- Job: carry the yaw joint behind a pitch servo in a snake robot, and hold a tag plate and the supply wires on top.
- Datum: the pitch axis at the centre of the robot; x rearward, y right, z up.
- Pitch servo: top and bottom at z = ±14.25, rear face at x = 35.25, with 2.5 mm chamfers where they meet; 34 mm wide. M2.5 threads above and below at x = 28, y = ±6. A socket on top reaches back to x = 23.5.
- Yaw axis: upright at x = 57. Horn face at z = 19, idler face at z = −19, each 20.5 mm across with eight M2 threads on a 16 mm circle.
- The yaw servo's case has its top and bottom at z = ±17. Its nose is 28.5 mm wide, reaches 11.25 mm ahead of its axis, has 2.5 mm corner chamfers and swings ±70°.
- The tag plate clips round a seat 4 mm thick and 21 mm wide, centred at x = 49; its legs are 10 mm long on the left and 7 mm on the right.
- Two 2.2 mm wires, centred on y = −4.4, need tying down near x = 41.5 with a 2.5 mm cable tie.
- Torque 4.6 N m; ten a year.

Only the horn delivers torque, but both sides of the servo can help to carry it. I make one U: a foot above and below the servo, two tongues to the yaw axis, and a web across the rear face that ties them together. The web is 3.25 mm thick and 32 mm wide. The yaw servo's nose corner sweeps a 16.7 mm radius, which leaves 1.8 mm to the web.

The feet start at x = 24 to leave the socket free. The tongues are 4 mm thick, with cradles inside that stop horn and idler on the axis, and sunk screw heads outside.

Notches of unequal length in the upper tongue's edges take the tag plate's legs. Two slots pass the cable tie, which lies sunk in the cradle, clear of the servo.

PETG, filament-printed on its side, puts unbroken beads round the whole U. Screw holes are drilled afterwards.

The part in build123d (millimetres):

```python
"""Yaw fork. Both cheeks in one, with a web across the pitch servo's rear face and two slots for a cable tie."""

from math import cos, radians, sin
from build123d import *

PITCH_TO_YAW = 57
LEFT, RIGHT = -1, 1
SERVO_L, SERVO_W, SERVO_T, SERVO_NOSE, SERVO_CORNER = 46.5, 28.5, 34, 11.25, 2.5
SERVO_END, SERVO_SIDE, SERVO_FACE = SERVO_L - SERVO_NOSE, SERVO_W / 2, SERVO_T / 2
MOUNT_REAR = 28
MOUNT_HALF = 6
HORN_D = 20.5
HORN_FACE = 19
HORN_PCD = 16
WALL, LEAD_IN, PLAY = 3.2, 0.5, 0.2
M2_CLEAR = 2.2
M25_CLEAR = 2.7
CHEEK_R, CHEEK_T, CHEEK_BORE = 11.5, 4, 8.5
FORK_PLAY = 0.1  # a side, over horn and idler; the cheeks spring shut under their screws
CHEEK_INNER = HORN_FACE + FORK_PLAY
CHEEK_FACE = CHEEK_INNER + CHEEK_T
CRADLE_R, CRADLE_INNER = HORN_D / 2 + FORK_PLAY, SERVO_FACE + 0.5  # inside each cheek, it stops horn or idler on the axis
CRADLE_HALF, CRADLE_SHORT = 9, 6.5
HORN_SINK_D, HORN_SINK = 4.2, 2  # the heads lie flush, so that the belly slides over an edge
HORN_SCREWS = [(HORN_PCD / 2 * cos(radians(a)), HORN_PCD / 2 * sin(radians(a))) for a in range(0, 360, 45)]
FOOT_FRONT, RAMP_FROM, RAMP_TO, HEEL, HEEL_DROP = 24, 31, 35, 38.5, 4
FOOT_HOLES, FOOT_TOP = (-MOUNT_HALF, MOUNT_HALF), SERVO_SIDE + WALL
WEB_HALF, TAPER_TO = 16, 43.5
MARKER_X = 52
LEG_X = -3
NOTCH = 1
LEG_L = {LEFT: 10, RIGHT: 7}  # unlike, so that a plate goes on one way only
TIE_X = 41.5
TIE_Y = -4.4
TIE_SPAN = 6.4
TIE_W = 2.5
TIE_T = 1
FROM_ABOVE = (Align.CENTER, Align.CENTER, Align.MAX)


def cradle_outline(root, axis):
    """The pad inside a cheek, from its root to the arc that horn or idler is pushed against."""
    with BuildSketch(mode=Mode.PRIVATE) as cradle:
        with Locations((root, 0)):
            Rectangle(axis - CRADLE_SHORT - root, 2 * CRADLE_HALF, align=(Align.MIN, Align.CENTER))
        with Locations((axis, 0)):
            Circle(CRADLE_R, mode=Mode.SUBTRACT)
    return cradle.sketch


def foot_profile(top, end):
    """From the foot on a pitch servo, with a heel behind its rear face, up to a tongue."""
    under = top - CHEEK_T
    return [(FOOT_FRONT, SERVO_SIDE + LEAD_IN), (FOOT_FRONT + LEAD_IN, SERVO_SIDE), (SERVO_END - SERVO_CORNER, SERVO_SIDE),
            (SERVO_END, SERVO_SIDE - SERVO_CORNER), (SERVO_END, SERVO_SIDE - HEEL_DROP), (HEEL, SERVO_SIDE - HEEL_DROP),
            (HEEL, under - 1), (HEEL + 1, under), (end - 2 * LEAD_IN, under), (end, under + LEAD_IN), (end, top), (RAMP_TO, top),
            (RAMP_FROM, FOOT_TOP), (FOOT_FRONT, FOOT_TOP)]


def notches(marker_x):
    """Where the legs of a marker plate sit in a tongue's edges."""
    with BuildSketch(mode=Mode.PRIVATE) as both:
        for side, length in LEG_L.items():
            with Locations((marker_x + LEG_X, side * CHEEK_R)):
                Rectangle(length + 2 * PLAY, 2 * NOTCH)
    return both.sketch


def make_yaw_cheek():
    """Reaches from the top or the bottom of a pitch servo to the horn or idler of the yaw servo behind; its wide heel takes the torque."""
    cradle, leg_seats = cradle_outline(HEEL, PITCH_TO_YAW), notches(MARKER_X)
    with BuildPart() as cheek:
        with BuildSketch(Plane.XZ):
            Polygon(*foot_profile(CHEEK_FACE, PITCH_TO_YAW + CHEEK_R), align=None)
        extrude(amount=WEB_HALF, both=True)
        with BuildSketch(Plane.XY):
            Polygon((FOOT_FRONT, 0), (PITCH_TO_YAW, 0), (PITCH_TO_YAW, CHEEK_R), (TAPER_TO, CHEEK_R), (HEEL, WEB_HALF),
                    (SERVO_END, WEB_HALF), (SERVO_END, CHEEK_R), (FOOT_FRONT, CHEEK_R), align=None)
            mirror(about=Plane.XZ)
            with Locations((PITCH_TO_YAW, 0)):
                Circle(CHEEK_R)
            add(leg_seats, mode=Mode.SUBTRACT)
        extrude(amount=CHEEK_FACE, mode=Mode.INTERSECT)
        with BuildSketch(Plane.XY.offset(CRADLE_INNER)):
            add(cradle)
        extrude(amount=CHEEK_INNER - CRADLE_INNER)
        with Locations(*[(MOUNT_REAR, y, FOOT_TOP) for y in FOOT_HOLES]):
            Hole(M25_CLEAR / 2, WALL)
        with Locations((PITCH_TO_YAW, 0, CHEEK_FACE)):
            Hole(CHEEK_BORE / 2, CHEEK_T)
            with Locations(*HORN_SCREWS):
                CounterBoreHole(M2_CLEAR / 2, HORN_SINK_D / 2, HORN_SINK, CHEEK_T)
    return cheek.part


cheek = make_yaw_cheek()
with BuildPart() as fork:
    add(cheek)
    add(cheek, rotation=(180, 0, 0))
    with BuildSketch(Plane.YZ.offset(SERVO_END)):
        Rectangle(2 * WEB_HALF, 2 * SERVO_SIDE)
    extrude(amount=HEEL - SERVO_END)
    with BuildSketch(Plane.XY.offset(CHEEK_FACE)):
        with Locations((TIE_X, TIE_Y)), GridLocations(0, TIE_SPAN, 1, 2):
            Rectangle(TIE_W + 2 * PLAY, TIE_T + 2 * PLAY)
    extrude(amount=-CHEEK_T, mode=Mode.SUBTRACT)
    with Locations((TIE_X, TIE_Y, CHEEK_INNER)):  # the tie lies sunk in the cradle, clear of the servo
        Box(TIE_W + 2 * PLAY, TIE_SPAN + TIE_T + 2 * PLAY, CHEEK_INNER - CRADLE_INNER, align=FROM_ABOVE, mode=Mode.SUBTRACT)

result = fork.part
```
